Each track of a small robot is driven by a gearmotor through spur gears. This is the gear on the motor's shaft; the same part serves both sides, 600 a year. Positions count from the motor's face.
- Shaft: 6 mm, 15 mm long, with a key 2 mm wide that stands 3.8 mm from the axis, from 4 to 14 mm.
- Mating gears: module 0.8, 20°, teeth from 8 to 14 mm. On one side the mate has 40 teeth at 26.4 mm between centres, on the other 34 teeth at 24 mm.
- Behind: a wall at 3 mm, with screw heads up to 5.5 mm. In front: a cover at 14.3 mm, hollow over the shaft.
- Torque: 2.34 N m at most, when the overload clutch slips; 380 rpm, both ways, in grease.
- It must not creep along the shaft, yet must come off in service without a puller.

Both centre distances ask for the same gear: 2 x 26.4 / 0.8 - 40 = 26 teeth, and 2 x 24 / 0.8 - 34 = 26. It is 22.4 mm over the tips and 6 mm wide, like its mates.

At 2.34 N m the teeth carry 2.34 / 0.0104 = 225 N, about 135 MPa at the root. That is mild for 16MnCr5, and I case-harden it for wear. Teeth are hobbed.

The key takes the torque at about 165 MPa on its flank. The bore is 6.03 mm, and a retaining compound in that gap stops the gear creeping. To break the bond, two M3 tapped holes, 6.5 mm either side of the axis, take screws through a flat steel bar, 4 mm thick, laid across the shaft's end. The shaft stands 1 mm proud of the gear, so the screws draw the gear outward by that much and break the bond; a pin 5.5 mm thick and 6 mm long, put between bar and shaft, then lets them draw it right off. But bar and screws are a puller, so as drawn the gear misses that need. The screws must not push against the wall behind: at 10 MPa the bond's 88 mm² hold about 880 N, and that pull would pass through the gearhead, where 100 to 200 N along the shaft is usual. The holes leave 1.4 mm of metal below the tooth roots.

To come off without a puller, the gear must do without the bond. It then needs a hub behind, 14.5 mm across, that reaches back to 3.1 mm between the screw heads, and one in front, 9.5 mm across, that reaches to 17 mm in the cover's hollow, which is 17.15 mm from the motor's face at its bottom. Wall and cover keep such a gear in place with 0.25 mm of play, and once the cover is off it slides off by hand. Without the bond, the wear of key and bore has still to be tested.

CAD program (CadQuery, mm):

```python
"""Drive pinion; z = 0 is the back of its teeth, 8 mm in front of the motor's face."""

import math
import cadquery as cq

GEAR_W = 6
BACKLASH = 0.05
DRIVE_MODULE = 0.8
PINION_TEETH = 26
MOTOR_SHAFT = 6
MOTOR_KEY = 2
MOTOR_KEYWAY = 4
BOND_PLAY, JACK_R = 0.03, 6.5  # the key drives a track pinion and a retaining compound keeps it on; two M3 screws draw it off
LEAD = 0.4  # lead-in chamfer at each end of the bore
SIDES = (1, -1)


def polar(r, angle):
    return r * math.cos(math.radians(angle)), r * math.sin(math.radians(angle))


def tooth_gap(module, count):
    """The gap that follows an involute tooth of 20 degrees on +x."""
    pitch, pressure, step = module * count / 2, math.radians(20), 360 / count
    base, tip, root = pitch * math.cos(pressure), pitch + 1.15 * module, pitch - 1.25 * module
    involute = lambda r: math.tan(a := math.acos(min(base / r, 1))) - a
    half = lambda r: math.degrees((math.pi * module / 2 - BACKLASH) / (2 * pitch) + involute(pitch) - involute(r))
    start = max(base, root)
    radii = [start + (tip - start) * f for f in (0, 0.15, 0.4, 0.7, 1)]
    flanks = [[polar(r, half(r)) for r in radii], [polar(r, step - half(r)) for r in radii]]
    feet = [polar(root, a) for a in (half(start), step / 2, step - half(start))]
    return (
        cq.Workplane("XY")
        .moveTo(*feet[0])
        .lineTo(*flanks[0][0])
        .spline(flanks[0][1:], includeCurrent=True)
        .lineTo(*flanks[1][-1])
        .spline(flanks[1][-2::-1], includeCurrent=True)
        .lineTo(*feet[2])
        .threePointArc(feet[1], feet[0])
        .close()
        .extrude(GEAR_W)
    )


def cut_teeth(blank, module, count):
    """Cuts the teeth into a blank, from z = 0 over the face width."""
    gap = tooth_gap(module, count).val()
    gaps = cq.Workplane("XY").polarArray(0, 0, 360, count).eachpoint(lambda loc: gap.moved(loc))
    return blank.cut(gaps)


def bored(bore, z0, z1):
    """The bore of a turned ring from z1 back to z0, with a lead-in at each end."""
    return [(bore / 2 + LEAD, z1), (bore / 2, z1 - LEAD), (bore / 2, z0 + LEAD), (bore / 2 + LEAD, z0)]


def tip_r(module, count):
    return module * (count + 2) / 2


def gear_blank(module, count, bore):
    """The outside from the back to the front; then the bore."""
    return [(tip_r(module, count), 0), (tip_r(module, count), GEAR_W), *bored(bore, 0, GEAR_W)]


DRIVE_PINION_PROFILE = gear_blank(DRIVE_MODULE, PINION_TEETH, MOTOR_SHAFT + BOND_PLAY)
JACK_HOLES = [(0, way * JACK_R) for way in SIDES]

blank = cq.Workplane("XZ").polyline(DRIVE_PINION_PROFILE).close().revolve(360, (0, 0, 0), (0, 1, 0))
keyway = cq.Workplane("XY").box(MOTOR_KEYWAY, MOTOR_KEY, 8 * GEAR_W, centered=(False, True, True))

result = (
    cut_teeth(blank, DRIVE_MODULE, PINION_TEETH)
    .cut(keyway)
    .faces(">Z")
    .workplane(origin=(0, 0, GEAR_W))
    .pushPoints(JACK_HOLES)
    .hole(3)
)
```
